- Covers the cable trough that bends round a robot's turret. Positions (x, y) in mm from the turret's axis.
- The trough's outer wall runs through (−53, 138), (−128, 138) radius 30, (−226, 70) radius 130, (−226, −92) radius 170, (−124, −255), (122, −255) at its foot. Its 1° draft brings it in by 1.3 mm at the lid's level, except on the milled face at y −255.
- The level seat's inner edge runs through (−53, 71), (−122, 71), (−146, 55), (−146, −45), (−114, −70), (−68, −130), (−50, −130), (−24, −156), (122, −156).
- M5 threads: (−150, 114), (−217.5, 0), (−203, −113), (−160, −182), (−122, −242), (115.5, −200), (−59.5, 103.5), (−116, −78), (−62, −137), (−20, −176).
- An M32 cable gland sits at (−92, 103.5).
- A hose clamp stands through the lid's level at x 37 to 96, from y −213 outward.
- Foam under it is squeezed from 3 to 2 mm. Dust, IP54; fitters handle it. 400 yearly.

The lid has to press foam evenly between screws that lie up to 240 mm apart along the edge. Steel 3 mm thick is 27 / 8 = 3.4 times as stiff as 2 mm and still light enough for one hand. A flange folded down would stiffen it too, but not round these curves.

So it is a flat laser-cut piece of DC01. It stays about 2 mm inside the foot of the trough's curved outer wall, of which the draft leaves 0.2 to 0.9 mm at the rim. At the straight end, x 121, it stands 0.3 mm past the rim, where nothing is in its way. It keeps 1 mm off the seat's inner edge, so it drops in without touching. The hose clamp gets a notch from x 35 to 100 and 44 mm deep, which clears it by about 2 mm at the nearest.

Ten 5.5 mm holes take the M5 screws and a 32.5 mm hole the gland. It is too long to tumble well, so both edges of the outline are chamfered 0.4 mm on the mill before it is painted.

The part in CadQuery (millimetres):

```python
"""Trough lid."""

import cadquery as cq

BREAK = 0.4  # chamfer on cut edges that a hand meets; light pieces are tumbled instead
CLEAR = {3: 3.4, 4: 4.5, 5: 5.5, 6: 6.6, 8: 9, 10: 11, 12: 13.5, 16: 18}

ENTRY = (-20, -212)
TROUGH_SEAT = [(-53, 150), (-135, 150), (-232, 80), (-232, -98), (-128, -268), (132, -268), (132, -156), (-24, -156), (-50, -130), (-68, -130),
               (-114, -70), (-146, -45), (-146, 55), (-122, 71), (-53, 71)]  # the lid's seat
TROUGH_LID_T = 3
DECK_GLAND, DECK_GLAND_AT = (32, 16), (-92, 103.5)  # thread, bundle; the motors' plugs go on after threading
TROUGH_LID_SCREWS = [(-150, 114), (-217.5, 0), (-203, -113), (-160, -182), (-122, -242), (115.5, -200)]
TROUGH_LEDGE_SCREWS = [(-59.5, 103.5), (-116, -78), (-62, -137), (ENTRY[0], -176)]


def trough_lid_outline():
    notch = [(35, -254), (35, -210), (100, -210), (100, -254)]  # for the conduit's clamp
    outer = (
        cq.Workplane("XY")
        .polyline([(0, 136), (-127, 136), (-224, 69), (-224, -91), (-123, -254), *notch, (121, -254), (121, -100)])
        .close()
        .extrude(TROUGH_LID_T)
        .edges("|Z")
        .filter(lambda e: e.Center().x > -1)
        .fillet(2)
    )
    for x, y, radius in [(-127, 136, 30), (-224, 69, 128), (-224, -91, 168), (-123, -254, 6)]:
        corner = cq.selectors.NearestToPointSelector((x, y, TROUGH_LID_T / 2))
        outer = outer.edges("|Z").edges(corner).fillet(radius)

    rim = cq.Wire.makePolygon([cq.Vector(x, y, 0) for x, y in TROUGH_SEAT], close=True)
    rim = rim.fillet2D(10, rim.Vertices())
    seat = cq.Workplane("XY").newObject([rim]).toPending().offset2D(-1).extrude(TROUGH_LID_T)
    return outer.intersect(seat)


result = (
    trough_lid_outline()
    .faces("|Z")
    .edges()
    .chamfer(BREAK)
    .faces(">Z")
    .workplane(origin=(0, 0, 0))
    .pushPoints(TROUGH_LID_SCREWS + TROUGH_LEDGE_SCREWS)
    .hole(CLEAR[5])
    .pushPoints([DECK_GLAND_AT])
    .hole(DECK_GLAND[0] + 0.5)
)
```
